Background: a laser beam runs horizontally inside a round fabric bellows, which opens from 179 to 3,389 mm as a carriage travels. Unsupported, the bellows would sag into the beam. This part carries it along its whole way.

Positions are taken from the beam line.
- Bellows: 54 mm outside diameter, centred on the beam, 350 g.
- A mirror unit 48 mm wide moves along the same line and reaches 24 mm below it. It hangs from a carriage whose underside is 33 mm above. Two M8 button heads stand 4.4 mm down from that underside, 28 mm from the beam toward the steel face.
- Support: a vertical steel face 31 mm to one side, with seven M5 threads 530 mm apart, 43.5 mm below the beam. The last is 82 mm from the bellows' fixed end. Their positions scatter by up to 0.8 mm.
- On the other side there is 60 mm of room.
- Smoke and dust are about; the bellows must slide without snagging.
- The shop's press brake folds up to 3 m.
- We need 40 a year.

A bellows 3.4 m long wants a smooth trough without joints. Folded sheet would have to be made in lengths and joined, and each joint could catch a fold. I use one 6063-T6 extrusion, sawn to 3,345 mm; the 44 mm that are missing at full stretch hang on the bellows' own ends. Folds therefore slide over both sawn ends, and square edges there could catch them. Before the channel is powdered, the inside edges of floor and walls are rounded to 1 mm at each end. The section's two inside corners have the same radius, so that the rounding runs through them without a nick.

Inside it is 56 mm wide, which leaves 1 mm each side of the bellows, and its floor lies 0.2 mm under it. The mirror unit then has 4 mm at each side and 3.2 mm below. The top is open, because the unit hangs from above; the walls end 22 mm over the beam, 11 mm short of the carriage and 6.6 mm short of the screw heads under it.

The wall toward the steel face is 3 mm thick and runs on down to 52 mm below the beam. The screws sit in that leg, under the floor, so no head touches the bellows. Their holes are 6.8 mm, to take up the scatter of a long row. Floor and free wall are 2 mm, as they carry only 350 g. The finish is black powder.

The model, in CadQuery:

```python
"""Beam channel. The bellows slides in it; x and z from the beam, y from the machine's middle. The bellows' fixed end is at y = 1762."""

import cadquery as cq

WIDE_M5 = 6.8  # under an M5 button head, in rows about 3 m long
FRAME_X, FRAME_W = 1823, 100
FRAME_IN = FRAME_X - FRAME_W / 2
TOP_BEAM_Z = (540, 700)
SEAT_T = 14.5
SEAT_TOP = TOP_BEAM_Z[1] + SEAT_T
RAIL_TOP = 30
CARRIAGE_Z = SEAT_TOP + RAIL_TOP
MIRROR_REACH = 33
BEAM_LINE_X = -1742
LOW_BEAM_Z = CARRIAGE_Z - MIRROR_REACH
BELLOWS_D = 54
CHANNEL_Y, CHANNEL_W, CHANNEL_Z, CHANNEL_T = (-1600, 1745), 56, (-52, 22), 2  # z from the beam
CHANNEL_R = 1  # inside corners, and the inside edges of both sawn ends
CHANNEL_SCREW_Y, CHANNEL_SCREW_Z = [k * 530 - 1500 for k in range(7)], 668


wall, half, floor, (low, high) = -FRAME_IN - BEAM_LINE_X, CHANNEL_W / 2, -BELLOWS_D / 2 - 0.2, CHANNEL_Z
start, end = CHANNEL_Y

channel = (
    cq.Workplane("XZ", origin=(0, start, 0))
    .polyline([
        (wall, low),
        (-half, low),
        (-half, floor - CHANNEL_T),
        (half + CHANNEL_T, floor - CHANNEL_T),
        (half + CHANNEL_T, high),
        (half, high),
        (half, floor),
        (-half, floor),
        (-half, high),
        (wall, high),
    ])
    .close()
    .extrude(start - end)
    .edges("|Y")
    .edges(cq.selectors.BoxSelector((-half - 0.1, start, floor - 0.1), (half + 0.1, end, floor + 0.1)))
    .fillet(CHANNEL_R)
)

screws = (
    cq.Workplane("YZ", origin=(wall, 0, 0))
    .pushPoints([(y, CHANNEL_SCREW_Z - LOW_BEAM_Z) for y in CHANNEL_SCREW_Y])
    .circle(WIDE_M5 / 2)
    .extrude(-half - wall)
)
channel = channel.cut(screws)

for y in CHANNEL_Y:  # the folds slide over these edges; rounded before powdering
    channel = channel.edges(
        cq.selectors.BoxSelector((-half - 0.1, y - 0.1, floor - 0.1), (half + 0.1, y + 0.1, high))
    ).fillet(CHANNEL_R)

result = channel
```
